Please design the foot that joins one side of the positioner's housing to its skid. x runs outward from the skid's middle, y rearward from the tilt axis.

Below is a flange 330 mm wide, with tapped M20 holes at (−130, 810), (75, 810), (−112, 2130) and (78, 2130) for locating the housing. Above stand two 19 mm cheeks, at x −65 to −46 and 126 to 145, ending at y 2095 at the latest. Gussets 13 mm thick reach forward to y 798 at x −90 and 5, and back to y 2150 at x −158, −65, 30 and 123.

The side carries 185 kN acting 588 mm ahead of the tilt axis. That presses about 375 kN down at the front gussets and pulls 190 kN up at the rear ones. The other side is the mirror image. 20 a year.

The cheeks and gussets above this foot are plate on edge and the skid below it ends in a flat flange, so a flat plate welded to both is the direct answer. It is laser-cut from 19 mm S355, as thick as the cheeks it holds.

It runs from y 785 to 2160, which leaves 13 mm ahead of the front gussets and 10 mm behind the rear ones for their welds. The outer edge stops at x 160: 15 mm beyond the cheek for one weld, and 5 mm short of the flange's edge for another. The inner edge lies flush with the flange, because the gusset at −158 reaches almost to it.

Four 22 mm holes let M20 bolts set the housing with 1 mm of play before welding. The welds then carry the 190 kN. The plate is flat on both faces, so turned over it serves the other side.

CAD program (CadQuery, mm):

```python
"""Foot plate."""

import cadquery as cq

T19 = 19.05
SKID_W = 330
FOOT_W = 325
FOOT_Y0 = 785
FOOT_Y1 = 2160
FOOT_BOLTS = [(-130, 810), (75, 810), (-112, 2130), (78, 2130)]  # x outward from the skid's middle
THREAD = {3: (0.5, 2.5, 3.4), 4: (0.7, 3.3, 4.5), 5: (0.8, 4.2, 5.5), 6: (1, 5, 6.6), 8: (1.25, 6.8, 9), 10: (1.5, 8.5, 11), 12: (1.75, 10.2, 13.5), 16: (2, 14, 17.5), 20: (2.5, 17.5, 22), 24: (3, 21, 26)}


def clear(d):
    return THREAD[d][2]


def make_foot_plate():
    x0 = -SKID_W / 2
    return (
        cq.Workplane("XY")
        .moveTo(x0, FOOT_Y0)
        .rect(FOOT_W, FOOT_Y1 - FOOT_Y0, centered=False)
        .pushPoints(FOOT_BOLTS)
        .circle(clear(20) / 2)
        .extrude(T19)
    )


result = make_foot_plate()
```
